Job: the first bone of a robot hand's thumb, between the knuckle motor and the thumb's end piece.

Origin on the knuckle axis, y; z toward the tip, +x the gripping side.
- Knuckle: the motor's head is 9 mm wide and 13 thick. Its worm wheel has hubs 9.3 mm over their faces and drives this piece through a knurled 3 mm pin, 18 long, of which 1 mm at one end is plain. The pin is pressed in with that end first, and the far cheek must back the wheel's hub, 4.5 mm across, against the push.
- End piece: a 9 mm tongue on a 2 mm pin at z 31.5.
- A link, 2.5 mm thick, runs from the motor's head to the end piece, crossing the middle of this one. Its 2 mm pin in the head, 4.8 mm from the knuckle and 40° to the back of the motor's line, goes in from the side after this piece is on. The thumb is then bent 52°.

The thumb bends 55°. Holding against all four fingers puts an estimated 3.7 N m through the knuckle pin. Dry indoor use. We build 1,000 a year.

The piece is a fork at both ends with a passage between, milled from 6061 bar. Both slots are 9.4 mm wide, which clears the 9.3 mm hubs and the 9 mm tongue. Between them stays a solid bridge of 13.8 mm, bored 9 mm lengthwise so that the link can swing through it.

The body is 19 mm wide because the knuckle pin has to grip. That leaves cheeks of 4.8 mm at the pin. Half of 3.7 N m at a 1.5 mm radius is 1.2 kN, over 31 mm² of knurl in the cheek that holds the pin's plain end: about 40 MPa, which 6061 takes.

The bore is narrower than the slots so that the far cheek backs the hub while the pin is pressed in. A bore of 11 mm would cut a groove 5.7 mm wide and 0.8 mm deep into the cheek's face, and the 4.5 mm hub would stand over it, so the push would go through the wheel into the motor's head. At 9 mm the bore leaves the cheeks' faces whole and still clears the link by 0.2 mm.

The link's pin would be hidden behind a cheek, so one cheek has a 2.1 mm hole that lines up with it at 52° of bend. The outer side edges are rounded by 4 mm, as they touch what the hand holds. Pin holes are reamed.

The model, in build123d:

```python
"""Thumb segment."""

import math
from build123d import *

PITCH = {2: 0.4, 2.5: 0.45, 3: 0.5, 4: 0.7, 5: 0.8}
SUB = Mode.SUBTRACT
VIEW = {"x": Plane.YZ, "y": Plane.XZ, "z": Plane.XY}
WAY = {"x": Vector(1, 0, 0), "y": Vector(0, 1, 0), "z": Vector(0, 0, 1)}


def rounded(points, radii):
    """A closed wire through flat points, each corner with its radius."""
    ends = []
    for k, (p, r) in enumerate(zip(points, radii)):
        a, b = (points[k - 1] - p).normalized(), (points[(k + 1) % len(points)] - p).normalized()
        half = math.radians(a.get_angle(b)) / 2
        ends.append((p + a * (r / math.tan(half)), p + (a + b).normalized() * (r / math.sin(half) - r), p + b * (r / math.tan(half))) if r else (p,))
    edges = []
    for here, there in zip(ends, ends[1:] + ends[:1]):
        if len(here) == 3:
            edges.append(Edge.make_three_point_arc(*here))
        if (there[0] - here[-1]).length > 1e-6:
            edges.append(Edge.make_line(here[-1], there[0]))
    return Wire(edges)


def outline(*points):
    """A face through points (u, v) or (u, v, corner radius)."""
    if sum(p[0] * q[1] - p[1] * q[0] for p, q in zip(points, points[1:] + points[:1])) < 0:
        points = points[::-1]
    return Face(rounded([Vector(*p[:2]) for p in points], [p[2] if len(p) > 2 else 0 for p in points]))


def rect(u0, u1, v0, v1, r=0):
    return outline((u0, v0, r), (u1, v0, r), (u1, v1, r), (u0, v1, r))


def lever(d0, p0, d1, p1):
    """Two eyes and the web between their tangents."""
    a, b = Vector(*p0), Vector(*p1)
    along, lean = (b - a).normalized(), math.degrees(math.acos((d0 - d1) / 2 / (b - a).length))
    left, right = along.rotate(Axis.Z, lean), along.rotate(Axis.Z, -lean)
    return Face(Wire([Edge.make_three_point_arc(a + left * d0 / 2, a - along * d0 / 2, a + right * d0 / 2), Edge.make_line(a + right * d0 / 2, b + right * d1 / 2),
                      Edge.make_three_point_arc(b + right * d1 / 2, b + along * d1 / 2, b + left * d1 / 2), Edge.make_line(b + left * d1 / 2, a + left * d0 / 2)]))


def polar(radius, angle):
    """A point (x, z) at an angle from +z toward +x."""
    return radius * math.sin(math.radians(angle)), radius * math.cos(math.radians(angle))


def prism(sketch, axis, start, end, mode=Mode.ADD):
    extrude((VIEW[axis] * sketch.face()).moved(Pos(WAY[axis] * start)), end - start, dir=WAY[axis], mode=mode)


def on(face, level, points):
    """Places on a face such as "+y" at that level, each looking out of it."""
    way = WAY[face[1]]
    return [Location(Plane(VIEW[face[1]].from_local_coords(p) + way * level, z_dir=way * (1 if face[0] == "+" else -1))) for p in points]


def holes(places, d, depth, kind="drilled", head=0, head_depth=0, blind=False):
    """Drilled, reamed or tapped holes; head without head_depth is a countersink."""
    mouth = [(head / 2, 1), (head / 2, -head_depth), (d / 2, -(head_depth or (head - d) / 2))] if head else [(d / 2, 0.01)]
    core = (d - PITCH[d]) / 2 if kind == "tapped" else d / 2
    foot = [(core, -depth), (core, -depth - 2 * PITCH[d])] if kind == "tapped" and blind else []
    section = [(0, mouth[0][1]), *mouth, (d / 2, -depth), *foot]
    drill = Solid.revolve(Plane.XZ * outline(*section, (0, section[-1][1] - core * (0.6 if kind == "reamed" else 0.36) * blind)), 360, Axis.Z)
    add([p * drill for p in places], mode=SUB)


def reamed(places, d, depth, blind=False):
    holes(places, d, depth, "reamed", blind=blind)


SEGMENT_L = 31.5
FINGER_R = 6.5
THUMB_W = 19
THUMB_R = 8
PAD_START = 10
KNUCKLE_W = 9
KNUCKLE_PIN, JOINT_PIN = 3, 2
LINK_ANCHOR = (4.8, -40)
THUMB_POSE = dict(swing=-12, bend=52)
width = THUMB_W
r = THUMB_R
bends = [THUMB_POSE["bend"]]

gap = KNUCKLE_W / 2 + 0.2
with BuildPart() as part:
    prism(lever(2 * r, (0, 0), 2 * r - 1, (0, SEGMENT_L)), "y", -width / 2, width / 2)
    fillet(part.edges().filter_by(lambda e: abs(abs(e.center().Y) - width / 2) < 1e-6), 1.5 if width < THUMB_W else 4)
    prism(rect(-gap, gap, -20, FINGER_R + 0.7), "x", -10, 10, SUB)
    prism(rect(-gap, gap, SEGMENT_L - PAD_START - 0.5, 60), "x", -10, 10, SUB)
    holes(on("-z", -r, [(0, 0)]), 9, SEGMENT_L + 2 * r)  # narrower than the slots: the cheeks' faces stay whole and back the wheel's hubs
    reamed(on("+y", width / 2, [(0, 0)]), KNUCKLE_PIN, width)
    reamed(on("+y", width / 2, [(0, SEGMENT_L)]), JOINT_PIN, width)
    holes(on("+y", width / 2, [polar(LINK_ANCHOR[0], LINK_ANCHOR[1] - bend) for bend in bends]), JOINT_PIN + 0.1, width / 2)  # for the link's pin

result = part.part
```
